- Carries a 2.5 inch drive in and out of a rack; handled by users. 20 000 a year.
- Datum: x from the pan's middle, y back from the rack's front, z up from the rack's underside.
- Drive: up to 70.1 wide and 15 high, underside z 5.4, y 15.4 to 115.6. M3 holes at x ±30.86, y 25 and 101.6; screws enter 2.5 at most.
- Guides: walls 71.7 apart, runners at z 3.7 from y 15 to 27 and at z 3.3 from y 36 to 107, where the rear end may sink 0.4, rails at z 21.4. A hanging flap must be lifted on entry.
- Stop: 24 wide, face y 104, up to z 4.7.
- Front block with foil: rear face y 13.75, top z 20.6. M2 screws at x −15 and 16, z 12.5. Two tenons on its right end, x 35 to 35.6, y 12.45 to 13.6, 2.6 high about z 7.5 and 18.3. A grounding finger of the foil, 2.6 wide at z 12.5, springs forward and out from its right end to the guide wall. The block passes on 59 N along y.
- Light pipe: 1.8 wide, 1 high, on the floor at x −19.5, to y 117.2.
- Cooling air enters through the block at x 0.5 and 23.3.

Between walls 71.7 mm apart and a drive of up to 70.1 mm there is room only for thin sides. I take 0.5 mm DC01: 71.3 mm outside and 70.3 mm inside. A progressive die forms it with the burr away from the hand, and nickel protects it.

Four dimples lift the drive 1.2 mm off the floor, and the screw heads sink into their hollows. The light pipe runs in the same gap, between two pairs of small lips and through an eye at the rear.

The front wall takes the block's 59 N about 8.5 mm above the floor. Alone, its bend, less the gap for the light pipe, would see some 59 × 8.5 / 2.73 = 184 MPa. So the left side's edge stands behind the wall, and the right side reaches forward as a cheek with holes for the tenons.

At the rear the sides turn inward as rounded toes, which find the guides and lift the flap. A notch 26 mm wide ends on the stop. Slots in wall and floor pass air.

CAD program (FreeCAD, mm):

```python
"""Tray pan. Takes a 2.5 inch drive by its four bottom holes (SFF-8201)"""

from math import cos, tan
import FreeCAD as App
import Part
from FreeCAD import Vector

CORNER_R = 0.4
DRIVE_END = 115.6
DRIVE_HOLES = [(x, DRIVE_END - y) for x in (-30.86, 30.86) for y in (14, 90.6)]
MID = 12.5
SLOT_X = 3
END_POCKET = 22.5
LAMP_X = SLOT_X - END_POCKET
POST_X = (-15, 16)
BLOCK_H = 16.2
BLOCK_BACK = 13.6
SIDE_VENT_X = 23.3
SIDE_VENT = (7, 8)
TENON = (1.15, 2.6)
TENON_Z = (7.5, 18.3)
CHEEK_Y = 11.1
FOIL_T = 0.15
FINGER_W = 2.6
FINGER_Z = (8.4, MID)
PAN_T, PAN_R, PAN_W, PAN_Z, PAN_END, DIMPLE_D, DIMPLE_H, DIMPLE_HOLE = 0.5, 0.3, 71.3, 3.7, 115, 4.4, 1.2, 3.4
TOE_Y, TOE, TOE_R = 116, (0.9, 1.9), 1.8  # lead-ins at the rear of the pan's sides
PAN_VENT, PAN_VENT_PITCH, PAN_VENT_Y, WALL_VENT, WALL_VENT_PITCH = (16, 4), (8, 21), 58, (11, 4), 5.2
PIPE_T = 1
PIPE_END = 117.2
PIPE_GUIDE_Y = (47, 81)
PIPE_GUIDE_L = 5
PIPE_GAP = 2.9
EYE_W, EYE_Y, EYE_TOP = 5, DRIVE_END + 0.3, 6.3  # tab behind the drive that holds the pipe's end
GRILLE_X, TRAY_TOP, PAN_FRONT, PAN_FLOOR = sum(POST_X) / 2, MID + BLOCK_H / 2, BLOCK_BACK + FOIL_T, PAN_Z + PAN_T
STOP_Y = 104
STOP_W = 24

X, Y, Z = Vector(1, 0, 0), Vector(0, 1, 0), Vector(0, 0, 1)
PLANES = {"XY": App.Rotation(), "XZ": App.Rotation(X, 90), "YZ": App.Rotation(Vector(1, 1, 1), 120)}


def span(x, y, z):
    """A box between two values on each axis."""
    size = [abs(b - a) for a, b in (x, y, z)]
    return Part.makeBox(*size, Vector(min(x), min(y), min(z)))


def rounded(box, axis, radius):
    """The box with its edges along the axis filleted."""
    edges = [edge for edge in box.Edges if abs(edge.tangentAt(edge.FirstParameter).dot(axis)) > 0.99]
    return box.makeFillet(radius, edges)


def slot(length, width):
    """A round-ended slot as deep as the sheet, centred on the origin and long in y."""
    r, s = width / 2, (length - width) / 2
    edges = [
        Part.Arc(Vector(r, s), Vector(0, s + r), Vector(-r, s)).toShape(),
        Part.LineSegment(Vector(-r, s), Vector(-r, -s)).toShape(),
        Part.Arc(Vector(-r, -s), Vector(0, -s - r), Vector(r, -s)).toShape(),
        Part.LineSegment(Vector(r, -s), Vector(r, s)).toShape(),
    ]
    return Part.Face(Part.Wire(edges)).extrude(Vector(0, 0, PAN_T))


def folded(plane, extent, *corners, t=PAN_T, r=PAN_R):
    """Bent sheet: its middle line runs through the corners, and it is extruded along the plane's normal."""
    middle = [Vector(*corner, min(extent)) for corner in corners]
    half = Vector(0, 0, t / 2)  # crossed with a direction, it steps from the middle line to the left face
    point = middle[0] + half.cross((middle[1] - middle[0]).normalize())
    edges = []
    for path in (middle, middle[::-1]):  # along one face of the sheet, and back along the other
        for before, corner, after in zip(path, path[1:], path[2:]):
            come, go = (corner - before).normalize(), (after - corner).normalize()
            angle = come.getAngle(go)
            setback = (r + t / 2) * tan(angle / 2)
            bend = corner - come * setback + half.cross(come)
            leave = corner + go * setback + half.cross(go)
            inward = (go - come).normalize()
            centre = corner + inward * ((r + t / 2) / cos(angle / 2))
            crown = centre - inward * (bend - centre).Length
            edges.append(Part.LineSegment(point, bend).toShape())
            edges.append(Part.Arc(bend, crown, leave).toShape())
            point = leave
        for end in (path[-1] + half.cross(go), path[-1] - half.cross(go)):
            edges.append(Part.LineSegment(point, end).toShape())
            point = end
    sheet = Part.Face(Part.Wire(edges)).extrude(Vector(0, 0, abs(extent[1] - extent[0])))
    sheet.Placement = App.Placement(Vector(), PLANES[plane])
    return sheet


x, floor, wall = PAN_W / 2 - PAN_T / 2, PAN_Z + PAN_T / 2, PAN_FRONT + PAN_T / 2
eye = EYE_Y + PAN_T / 2

pan = folded("XZ", (-PAN_END, -PAN_FRONT - 1.5), (-x, TRAY_TOP), (-x, floor), (x, floor), (x, TRAY_TOP))
for side in (-1, 1):  # the toes lift the flap, and lead between the guide walls and under the rails
    toe = folded("XY", (PAN_Z + 1.5, TRAY_TOP), (side * x, PAN_END - 2), (side * x, TOE_Y), (side * (x - TOE[0]), TOE_Y + TOE[1]))
    tip = max(toe.Edges, key=lambda edge: edge.CenterOfMass.y + edge.CenterOfMass.z)  # top edge of the rear end
    pan = pan.fuse(toe.makeFillet(TOE_R, [tip]))

pan = pan.fuse(folded("YZ", (1.2 - x, x - 1.2), (PAN_FRONT + 2, floor), (wall, floor), (wall, TRAY_TOP)))
pan = pan.fuse(span((-x, 0), (PAN_FRONT, PAN_FRONT + PAN_T), (PAN_Z + 1.5, TRAY_TOP)))
# the left side backs the front wall up
pan = pan.fuse(span((-PAN_W / 2, PAN_T - PAN_W / 2), (PAN_FRONT + PAN_T + 0.1, PAN_FRONT + 2), (PAN_Z + 1.5, TRAY_TOP)))

# the right side reaches on as a cheek, with holes for the tenons and a notch for the grounding finger
cheek_x = (PAN_W / 2 - PAN_T, PAN_W / 2)
cheek = rounded(span(cheek_x, (CHEEK_Y, PAN_FRONT + 2), (PAN_Z + 1.5, TRAY_TOP)), X, 0.5)
notch_z = (FINGER_Z[1] - (FINGER_W + 1) / 2, FINGER_Z[1] + (FINGER_W + 1) / 2)
cheek = cheek.cut(rounded(span(cheek_x, (BLOCK_BACK - 6, BLOCK_BACK), notch_z), X, CORNER_R))
for z in TENON_Z:
    hole_y = (BLOCK_BACK - TENON[0] - 0.1, BLOCK_BACK + 0.1)
    hole_z = (z - TENON[1] / 2 - 0.2, z + TENON[1] / 2 + 0.2)
    cheek = cheek.cut(rounded(span(cheek_x, hole_y, hole_z), X, 0.25))
pan = pan.fuse(cheek)

pan = pan.fuse(folded("YZ", (LAMP_X - EYE_W / 2, LAMP_X + EYE_W / 2), (PAN_END - 2, floor), (eye, floor), (eye, EYE_TOP)))
pan = pan.removeSplitter()
for y in ((0, PAN_FRONT + 1.5), (PAN_END, PIPE_END)):  # the pipe passes through the front wall and the eye
    pan = pan.cut(span((LAMP_X - PIPE_GAP / 2, LAMP_X + PIPE_GAP / 2), y, (0, PAN_FLOOR + PIPE_T + 0.2)))

grille = [
    slot(*WALL_VENT)
    .rotated(Vector(), X, 90)
    .translated(Vector(GRILLE_X + i * WALL_VENT_PITCH, PAN_FRONT + PAN_T, MID))
    for i in range(-2, 3)
]
side_vent = rounded(
    span(
        (SIDE_VENT_X - SIDE_VENT[0] / 2, SIDE_VENT_X + SIDE_VENT[0] / 2),
        (PAN_FRONT, PAN_FRONT + PAN_T),
        (MID - SIDE_VENT[1] / 2, MID + SIDE_VENT[1] / 2),
    ),
    Y,
    1,
)
post_holes = [Part.makeCylinder(1.1, PAN_T, Vector(post, PAN_FRONT, MID), Y) for post in POST_X]
pan = pan.cut(grille).cut(side_vent).cut(post_holes)

vents = [
    slot(*PAN_VENT).translated(Vector(i * PAN_VENT_PITCH[0], PAN_VENT_Y + j * PAN_VENT_PITCH[1], PAN_Z))
    for i in (-1.5, -0.5, 0.5, 1.5)
    for j in (-1.5, -0.5, 0.5, 1.5)
]
pan = pan.cut(vents)
for y in PIPE_GUIDE_Y:  # the openings that the pipe's lips come from
    guide_y = (y - PIPE_GUIDE_L / 2, y + PIPE_GUIDE_L / 2)
    inner = PIPE_GAP / 2 + PAN_T
    outer = PIPE_GAP / 2 + PIPE_T + PAN_T + 0.15
    for side in (-1, 1):
        pan = pan.cut(span((LAMP_X + side * inner, LAMP_X + side * outer), guide_y, (PAN_Z, PAN_FLOOR)))
# this notch ends on the rack's stop
pan = pan.cut(
    rounded(span((-STOP_W / 2 - 1, STOP_W / 2 + 1), (STOP_Y, STOP_Y + PAN_END), (PAN_Z, PAN_FLOOR)), Z, CORNER_R)
)

lips = [
    span(
        (LAMP_X + side * PIPE_GAP / 2, LAMP_X + side * (PIPE_GAP / 2 + PAN_T)),
        (y - PIPE_GUIDE_L / 2, y + PIPE_GUIDE_L / 2),
        (PAN_FLOOR, PAN_FLOOR + PIPE_T),
    )
    for side in (-1, 1)
    for y in PIPE_GUIDE_Y
]
pan = pan.fuse(lips)

for hole in DRIVE_HOLES:
    hump = Part.makeCone(DIMPLE_D / 2 + DIMPLE_H, DIMPLE_D / 2, DIMPLE_H, Vector(*hole, PAN_FLOOR))
    hollow = hump.translated(Vector(0, 0, -PAN_T))
    pan = pan.fuse(hump).cut(hollow)
pan = pan.cut([Part.makeCylinder(DIMPLE_HOLE / 2, PAN_FLOOR + 2 * DIMPLE_H, Vector(*hole, 0)) for hole in DRIVE_HOLES])

result = pan.removeSplitter()
Part.show(result)
```
